- In a robot cleaner's dust bin, the filter sits in a frame inside the lid. No dust may pass round that frame. The frame must also stay in the lid when the bin is tipped out, yet come free to a finger pull of 20 to 30 N.
- Datum: the frame's upper face, and the lid's inner wall.
- Gap to fill: 3.0 mm wide all round (3.1 mm at the dents), between the lid's wall and a rim on the frame that stands 3 mm high.
- Outline of the lid's wall: straight front 195.6 long, two short sides, a rear arc of radius 159.3, and two round dents of radius 6.5 in the arc. The arc's centre lies 69.1 ahead of the straight front; the dents' centres lie 81 to either side of it and 140.3 behind it.
- Above: the lid's ribs end 4.1 above the datum.
- Load: 1,200 Pa of suction; fine dust; washed now and then.
- 50,000 a year.

One soft ring can do both jobs if it works sideways. Squeezed between the lid's wall and the frame's rim, it seals, and its friction holds the frame up. It is glued to the frame, so that it comes out with it.

The web is 4 mm wide in a 3 mm gap, a squeeze of a quarter. To get that, the outer edge is cut 1 mm larger than the lid's wall all round, but 0.9 mm at the dents, where the squeeze is 22.5%. The estimated pull to free the frame is 25 N, still to be tested. The foam is 4 mm thick and ends 0.1 mm below the lid's ribs, so they don't crush it downward.

Closed-cell foam is the choice because dust and water stay on its surface. It is die-cut from sheet in one piece, so there is no joint to leak. A moulded rubber lip would need its own tool and a closer fit to the wavy outline. The cost is the waste from the middle of the frame.

The model, in build123d:

```python
"""Bin seal. Closed-cell foam round the rim of the filter frame. It seals in the lid and keeps the frame there, until a finger pulls it out with about 25 N.
z = 0 is the frame's upper face; x = y = 0 is the centre of the lid's rear arc, 69.1 ahead of the inner face of its straight front wall."""

import math
from build123d import *

WALL = 3.2
SIDES = (1, -1)  # left, right
BODY_R = 162.5
BIN_Y = 65.9
BIN_HALF = 101
BIN_WALL = WALL
BIN_GROOVE = (81, 140.3)
BIN_SEAL = (4, 4)
SEAL_INSET = BIN_WALL - BIN_SEAL[0] / 4  # the wall of the lid squeezes it by a quarter


def pairs(places):
    return [(side * x, y) for side in SIDES for x, y in places]


def poly(*corners):
    """A face through corners (x, y) or, rounded, (x, y, radius)."""
    spots, ends = [Vector(*c[:2]) for c in corners], []
    for k, (spot, corner) in enumerate(zip(spots, corners)):
        if len(corner) < 3 or not corner[2]:
            ends.append((spot,))
            continue
        back, on = (spots[k - 1] - spot).normalized(), (spots[(k + 1) % len(spots)] - spot).normalized()
        half = math.radians(back.get_angle(on)) / 2
        reach = corner[2] / math.tan(half)
        ends.append((spot + back * reach, spot + (back + on).normalized() * (corner[2] / math.sin(half) - corner[2]), spot + on * reach))
    edges = []
    for here, there in zip(ends, ends[1:] + ends[:1]):
        edges += [Edge.make_three_point_arc(*here)] if len(here) == 3 else []
        edges.append(Edge.make_line(here[-1], there[0]))
    face = Face(Wire(edges))
    return face if face.normal_at().Z > 0 else -face


def rect(x0, x1, y0, y1, r=0):
    return poly((x0, y0, r), (x1, y0, r), (x1, y1, r), (x0, y1, r))


def disc(at, d):
    return Face(Wire.make_circle(d / 2, Plane(origin=(*at, 0))))


ORIGIN = (0, 0)


def bin_plan(half, inset):
    return rect(inset - half, half - inset, BIN_Y + inset, 200, max(4.5 - inset, 1))


def frame_plan(inset):
    return (disc(ORIGIN, 2 * (BODY_R - inset)) & bin_plan(BIN_HALF, inset)) - [disc(at, 6.8 + 2 * inset) for at in pairs([BIN_GROOVE])]


web, thickness = BIN_SEAL
with BuildPart() as foam:
    with BuildSketch():
        add(frame_plan(SEAL_INSET))
        add(frame_plan(SEAL_INSET + web), mode=Mode.SUBTRACT)
    extrude(amount=thickness)

result = foam.part
```
